A rubber bellows in a glider's flooded tail lengthens and shortens with every dive. It needs guiding, and keeping off the hardware round it.

Datum: the bellows' axis, z aft from the hull cap's face. Full, it is 191 long. Its crests stand every 23.5 mm from z 26.5, with radii 53, 56, 56, 56, 56, 51, 45 and 37. A clamp ring of radius 66 and 10 thick holds its root; eight M4 cap heads, 7 across and 4 high, stand on it at radius 61.5, the first at 22.5°.

M5 studs rise from the cap 69.5 to each side and 12 below the axis. Ballast blocks, 15.9 wide and 38.1 high, stack on them from z 13 and must neither turn nor touch the bellows. A drop weight lies below, its top 62 under the axis from z 26 to 124. Above, the tail shell comes within 1 to 2 mm of the bellows' aft half.

Sea water; loads are a few newtons. 30 a year.

One piece has to be trough, ballast seat and stop against turning. That shape would need several machined parts or a costly mould, so for 30 a year I print it in PA12, which stands sea water.

The trough covers the lower side and ends 26 mm above the axis, because there is no room for a wall on top. It leaves at least 3 mm round the crests and follows their taper to a closed end at z 194. Its wall is 2 mm, so the outside is 61 in radius and passes the drop weight by 1 mm.

A full collar sits on the clamp ring, with pockets of 7.8 mm for the screw heads. Two feet reach round the ring to the cap. Each has a 5.5 mm stud hole and ends at z 13, where the ballast stands; the ballast's nut then clamps the guard too. Flats 61.3 mm from the axis, up to z 86, leave the blocks 0.3 mm, too little to turn. An 8 mm hole drains the bottom.

The model, in CadQuery:

```python
"""Bladder guard. A trough that guides the bellows and keeps it off trim, studs, cable and drop weight. The trim stands on its feet, and its flats keep the bars from turning."""

import cadquery as cq

HULL_R = 100
CLEAR = {2: 2.2, 3: 3.4, 4: 4.5, 5: 5.5, 6: 6.6, 8: 9}
FLOOD_D = 8
BLADDER_AT = (0, 18)
CRESTS = (53, 56, 56, 56, 56, 51, 45, 37)
FOLD_PITCH = 23.5
BLADDER_RIM = 3
BLADDER_LENGTH = BLADDER_RIM + len(CRESTS) * FOLD_PITCH
CLAMP_RING_R, CLAMP_RING_T, CLAMP_BOLT_R, CLAMP_BOLTS = 66, 10, 61.5, 8
GUARD_GAP, GUARD_T, GUARD_LIP, GUARD_COLLAR, GUARD_FOOT, GUARD_FLAT = 3, 2, 26, 5.5, 13, 86
TRIM_SECTION = (15.875, 38.1)
TRIM_PLAY = 0.3
AFT_TRIM_AT = (69.5, 6)
LOW = (True, True, False)
SIDES = (-1, 1)


def turned(points):
    """A turned piece, from (radius, z) corners."""
    return cq.Workplane("XZ").polyline(points).close().revolve(360, (0, 0, 0), (0, 1, 0))


AFT_TRIM = [(side * AFT_TRIM_AT[0], AFT_TRIM_AT[1]) for side in SIDES]


def from_bladder(spots):
    """Places on the aft cap, counted from the bladder's axis."""
    return [(y - BLADDER_AT[0], z - BLADDER_AT[1]) for y, z in spots]


collar = CLAMP_RING_T + GUARD_COLLAR
taper = [(r + GUARD_GAP, BLADDER_RIM + k * FOLD_PITCH) for k, r in enumerate(CRESTS, 1)][-4:]
wide, first, flat = taper[0][0], CRESTS[0] + GUARD_GAP, AFT_TRIM_AT[0] - TRIM_SECTION[0] / 2 - TRIM_PLAY
end = BLADDER_LENGTH + GUARD_GAP

outside = turned([(0, CLAMP_RING_T), (wide + GUARD_T, CLAMP_RING_T), *((r + GUARD_T, z) for r, z in taper),
                  (CRESTS[-1] + GUARD_T / 2, end + GUARD_T), (0, end + GUARD_T)])
trim_seat = cq.Workplane("XY").pushPoints(from_bladder([(0, AFT_TRIM_AT[1])]))
flats = trim_seat.box(2 * flat, TRIM_SECTION[1], GUARD_FLAT, centered=LOW)
feet = trim_seat.box(2 * AFT_TRIM_AT[0] + TRIM_SECTION[0], TRIM_SECTION[1], GUARD_FOOT, centered=LOW)
inside = turned([(0, 0), (CLAMP_RING_R + TRIM_PLAY, 0), (CLAMP_RING_R + TRIM_PLAY, CLAMP_RING_T), (first, CLAMP_RING_T), (first, collar),
                 (wide, collar), *taper, (CRESTS[-1], end), (0, end)])
opening = cq.Workplane("XY", origin=(0, GUARD_LIP, collar)).box(2 * HULL_R, HULL_R, BLADDER_LENGTH, centered=(True, False, False))
trim_holes = cq.Workplane("XY").pushPoints(from_bladder(AFT_TRIM)).circle(CLEAR[5] / 2).extrude(GUARD_FOOT)
heads = (
    cq.Workplane("XY", origin=(0, 0, CLAMP_RING_T))
    .polarArray(CLAMP_BOLT_R, 180 / CLAMP_BOLTS, 360, CLAMP_BOLTS)
    .circle(7.8 / 2)
    .extrude(4.3)
)
drain = cq.Workplane("XZ", origin=(0, GUARD_T - wide, collar + FLOOD_D)).circle(FLOOD_D / 2).extrude(3 * GUARD_T)

guard = (
    outside.union(flats)
    .union(feet)
    .cut(inside)
    .cut(opening)
    .cut(trim_holes)
    .cut(heads)
    .cut(drain)
)

result = guard
```
